We need the lower half of the end wall that carries both rotors of a drum shredder, 80 a year. With the upper half off, the rotors lift straight out in their bearing housings.

Datum: the joint at shaft height, middle of the width.
- Housings at x = ±175: spigot 259.9 across, 50 long, root radius 1.5. The outside flange, 22 thick, takes eight M16 x 50 on a 295 circle, the first at 22.5°.
- Upper half: M20 screws at x = 0 and ±350 reach 36 down.
- Side walls: seats 966 apart, 50 wide, with M16 clearance holes 50, 140 and 230 down. Their bolts and a 16 mm pin 185 down reach 23 in.
- Sill: 285 down, with a 16 mm pin 25 high at x = 400, seen from outside.

A jam puts 26 kNm / 0.225 m = 116 kN on the end cutter, 161 from one bearing in a span of 1,348. That bearing takes 102 kN. Expect wet dust.

The rotors must lift out upward, so the plate ends at shaft height and holds each housing in a half bore of 260.

It is flame-cut from S355, stress-relieved and milled all over. The bores are cut with the upper half screwed on, because two halves bored apart would not make a round seat.

The plate is 966 x 285 x 50, which fills the wall seats and supports the whole spigot. A jam presses 102,000 / (260 x 48), about 8 MPa on average, on the bore. Under each bore 155 mm of steel remains. A recess 264 across and 2 deep clears the spigot's root radius, so the flange seats flat.

The middle M20 thread stands in the 90 mm land between the bores, with 35 mm at each side. Threads are deeper than their screws reach: 42 for the M20, 32 for the housings' M16 and 36 in the edges. Reamed holes for the pins set the plate's height in the walls and its place on the sill.

The model, in CadQuery:

```python
"""Bearing plate."""

from math import cos, radians, sin
import cadquery as cq

SIDES = (-1, 1)
HEAD_H = 570
CHAMBER_W = 960
WALL_T = 30
END_PLATE_T = 50
WALL_SEAT = 3
END_PLATE_W = CHAMBER_W + 2 * WALL_SEAT
END_BOLTS_Z = (-230, -140, -50, 50, 140, 230)
DOWEL_Z = -185
DOWEL_D = 16
DOWEL_L = 50
FOOT_DOWEL_X = 400  # a pin under each bearing plate keeps the head in line, and leaves the side walls free to slide off
TIE_SCREWS_X = (-350, 0, 350)
SHAFT_X = 175
HOUSING_D = 260
HOUSING_PCD = 295
BORE_LEAD_IN = HOUSING_D + 4, 2  # diameter, depth
PITCH = {4: 0.7, 5: 0.8, 6: 1, 8: 1.25, 10: 1.5, 12: 1.75, 16: 2, 20: 2.5, 24: 3}


def polar(r, angle):
    return r * cos(radians(angle)), r * sin(radians(angle))


def circle_of(pcd, count, start=0):
    return [polar(pcd / 2, start + 360 * k / count) for k in range(count)]


HOUSING_BOLTS = circle_of(HOUSING_PCD, 8, 22.5)


def drill(body, d, depth, at, plane):
    return body.copyWorkplane(cq.Workplane(plane)).pushPoints(at).hole(d, depth)


def tap(body, d, depth, at, plane):
    """Blind threads, with the core hole three pitches deeper."""
    body = drill(body, d, depth, at, plane)
    return drill(body, d - PITCH[d], depth + 3 * PITCH[d], at, plane)


FOOT_DOWELS, FOOT_DOWEL_DEPTH = [(FOOT_DOWEL_X, 0)], DOWEL_L / 2 + 4
SHAFT_HOLES = [(s * SHAFT_X, 0) for s in SIDES]
PLATE_EDGES = [cq.Plane(origin=(s * END_PLATE_W / 2, 0, 0), xDir=(0, 1, 0), normal=(s, 0, 0)) for s in SIDES]
PLATE_FACE = cq.Plane(origin=(0, 0, END_PLATE_T / 2), xDir=(1, 0, 0), normal=(0, 0, 1))
PLATE_JOINT = cq.Plane(origin=(0, 0, 0), xDir=(1, 0, 0), normal=(0, 1, 0))
PLATE_SOLE = cq.Plane(origin=(0, -HEAD_H / 2, 0), xDir=(1, 0, 0), normal=(0, -1, 0))
PLATE_DOWELS = [(DOWEL_L - WALL_T + WALL_SEAT + 4, [(DOWEL_Z, 0)], edge) for edge in PLATE_EDGES] + [(FOOT_DOWEL_DEPTH, FOOT_DOWELS, PLATE_SOLE)]
TIE_SCREWS = [(x, 0) for x in TIE_SCREWS_X]
EDGE_THREADS = [(16, 36, [(z, 0) for z in END_BOLTS_Z if z < 0], edge) for edge in PLATE_EDGES]
FACE_THREADS = [(16, 32, [(x + u, v) for x, _ in SHAFT_HOLES for u, v in HOUSING_BOLTS if v < 0], PLATE_FACE)]
BEARING_PLATE_THREADS = EDGE_THREADS + FACE_THREADS + [(20, 42, TIE_SCREWS, PLATE_JOINT)]

# The half of an end wall under the shafts
wall = cq.Workplane("XY", origin=(0, -HEAD_H / 2, 0)).box(
    END_PLATE_W, HEAD_H / 2, END_PLATE_T, centered=(True, False, True)
)
wall = drill(wall, HOUSING_D, END_PLATE_T, SHAFT_HOLES, PLATE_FACE)
for row in BEARING_PLATE_THREADS:
    wall = tap(wall, *row)

wall = drill(wall, *BORE_LEAD_IN, SHAFT_HOLES, PLATE_FACE)
for row in PLATE_DOWELS:
    wall = drill(wall, DOWEL_D, *row)

result = wall
```
